- Holds the front and rear hip shells of a robot figure to its steel frame.
- Datum: floor under the figure's axis; x sideways, y fore and aft, z up, mm.
- The frame's hip plate is above it: underside at z = 884, reaching to y = ±38, with a 16 hole on the axis.
- Each shell has a flat inner face at y = ±102.5, with screw holes for M4 at x = ±28, z = 908. The screws are driven from outside, with no hand behind.
- Leg flanges hang under the plate from x = ±60 outward.
- A person or chair may press a shell inward with 125 N.
- Made 120 times a year.

Both shells need a firm face with threads in it, and nobody can hold a nut behind them. One strip of 2 mm steel does it: it runs flat under the hip plate, to which it is welded, and turns up at each end behind a shell. The upturned faces stand 0.1 mm off the plastic, so the screws don't pull the shells out of shape.

Sheet this thin won't hold an M4 thread, so each end has two 5.4 mm holes for clinch nuts, pressed in from the inside. The strip is 80 mm wide. That takes the 56 mm between screws and leaves 20 mm to each leg flange for the welding torch. A 125 N push at screw height, 25 mm above the strip, bends it to 125 × 25 / 53 = 59 MPa, well within the steel. A 16 mm hole in the middle matches the plate's. Laser cutting and two bends make the whole piece.

The model, in build123d:

```python
"""Waist strap."""

from build123d import *

SIDES = (1, -1)  # the robot's left (+x), then its right; it faces -y
FAR = 2000
WALL = 2.5
BOND = 0.1
HIP_FLAT = 105
CLINCH = {3: (4.2, 6.3, 1.5), 4: (5.4, 7.9, 2), 5: (6.4, 8.7, 2), 6: (8.7, 11, 4)}  # hole, body, height
THIN = 2
BEND_R = {2: 2, 3: 4, 4: 4}  # inside radius by thickness
HIP_PLATE_Z = 884
WAIST_W, WAIST_SCREW_X, WAIST_SCREW_Z = 80, 28, 908
CABLE_HOLE = 16


def bent(points, t):
    """The section of a bent sheet whose middle runs through the points."""
    with BuildSketch() as sketch:
        with BuildLine():
            FilletPolyline(*points, radius=BEND_R[t] + t / 2)
        trace(line_width=t)
    return sketch.sketch


reach, z = HIP_FLAT - WALL - BOND - THIN / 2, HIP_PLATE_Z - THIN / 2
with BuildPart() as strap:
    extrude(Plane.YZ * bent([(-reach, WAIST_SCREW_Z + 9), (-reach, z), (reach, z), (reach, WAIST_SCREW_Z + 9)], THIN), WAIST_W / 2, both=True)
    Hole(CABLE_HOLE / 2, FAR)
    with Locations(*[Pos(s * WAIST_SCREW_X, 0, WAIST_SCREW_Z) * Rot(90, 0, 0) for s in SIDES]):
        Hole(CLINCH[4][0] / 2, FAR)

result = strap.part
```
